Below a hoist's rope, this body lets the spreader bar and the patient turn freely under the hook. Heights count from the face where it rests on a thrust bearing of 15 by 28 by 9 mm. A 15 mm spindle passes up through it, and the spindle's 17 mm hexagon ends 20 mm below that face. A 3 mm pin locks the spindle to its eye bolt 6 mm above the face, and is drilled and driven in place. A 28 mm collar under the eye bolt turns with the spindle, its underside 10.5 mm above the face. The bar, 10 mm thick and on edge, starts 25 mm below in a notch 54 mm long; it has four 6.2 mm holes, 19.5 mm to either side of the axis, at 32 and 45 mm below. A fall pulls with 5.5 kN. The hoist calls the rope slack under 12 N, yet all other hanging parts weigh only about 12 N.

Weight is wanted here, so the block is steel. At about 0.5 kg it brings the empty hook to 17 N, clearly above the slack-rope limit; in aluminium it would reach less than 14 N. Plain S235 is strong enough and is zinc plated.

It is milled from bar, 34 by 52 by 62 mm, and fits the bar's notch with 1 mm at each end. A 28.2 mm bore from below takes bearing and spindle and leaves a 10 mm roof that the bearing pushes against and that clears the collar by 0.5 mm.

A 10.1 mm slot across the lower part straddles the spreader bar. Four M6 screws go through one side and the bar into threads in the other, so each is held on both sides of the bar: 5.5 kN over eight shear planes is 690 N each.

A 3.5 mm cross hole, 4 mm under the top, lets a drill and punch reach the lock pin after the eye bolt is tight.

CAD program (FreeCAD, mm):

```python
"""Swivel block. Of steel, as the hook's weight: the empty spreader pulls the rope with 17 N.

z = 0 is the block's top, 10 mm above the face that rests on the bearing.
BLOCK_TOP, LOCK_PIN_Z, BAR_NOTCH and the heights in BAR_SCREWS count from the room's floor.
"""

import FreeCAD as App
import Part
from FreeCAD import Vector

BLOCK_TOP, BLOCK_H, BLOCK_SIZE, BLOCK_ROOF = 1860, 62, (34, 52), 10
SPINDLE_D = 15
LOCK_PIN = (3, 12)
LOCK_PIN_Z = 1856
BAR_T = 10
BAR_NOTCH = 1826
BAR_SCREWS = [(s * 19.5, z) for s in (-1, 1) for z in (1805, 1818)]
X = Vector(1, 0, 0)
NX = Vector(-1, 0, 0)


def block(x, y, z):
    """A box between the pairs of coordinates."""
    return Part.makeBox(x[1] - x[0], y[1] - y[0], z[1] - z[0], Vector(x[0], y[0], z[0]))


width, length = BLOCK_SIZE
swivel = block((-width / 2, width / 2), (-length / 2, length / 2), (-BLOCK_H, 0))
corners = [e for e in swivel.Edges if abs(e.BoundBox.ZLength - BLOCK_H) < 0.01]
swivel = swivel.makeFillet(3, corners)

bottom = Vector(0, 0, -BLOCK_H)
swivel = swivel.cut(Part.makeCylinder(28.2 / 2, BLOCK_H - BLOCK_ROOF, bottom))
swivel = swivel.cut(Part.makeCylinder((SPINDLE_D + 0.1) / 2, BLOCK_H, bottom))
swivel = swivel.cut(Part.makeCone(28.2 / 2 + 0.5, 28.2 / 2, 0.5, bottom))

swivel = swivel.cut(block((-BAR_T / 2 - 0.05, BAR_T / 2 + 0.05), (-40, 40), (-BLOCK_H, BAR_NOTCH - BLOCK_TOP)))

pin_place = Vector(width / 2, 0, LOCK_PIN_Z - BLOCK_TOP)
swivel = swivel.cut(Part.makeCylinder((LOCK_PIN[0] + 0.5) / 2, width, pin_place, NX))

holes = [(y, z - BLOCK_TOP) for y, z in BAR_SCREWS]
for y, z in holes:
    swivel = swivel.cut(Part.makeCylinder(6.2 / 2, width / 2, Vector(width / 2, y, z), NX))
    # M6 thread
    swivel = swivel.cut(Part.makeCylinder(6 / 2, width / 2, Vector(-width / 2, y, z), X))

result = swivel.removeSplitter()
Part.show(result)
```
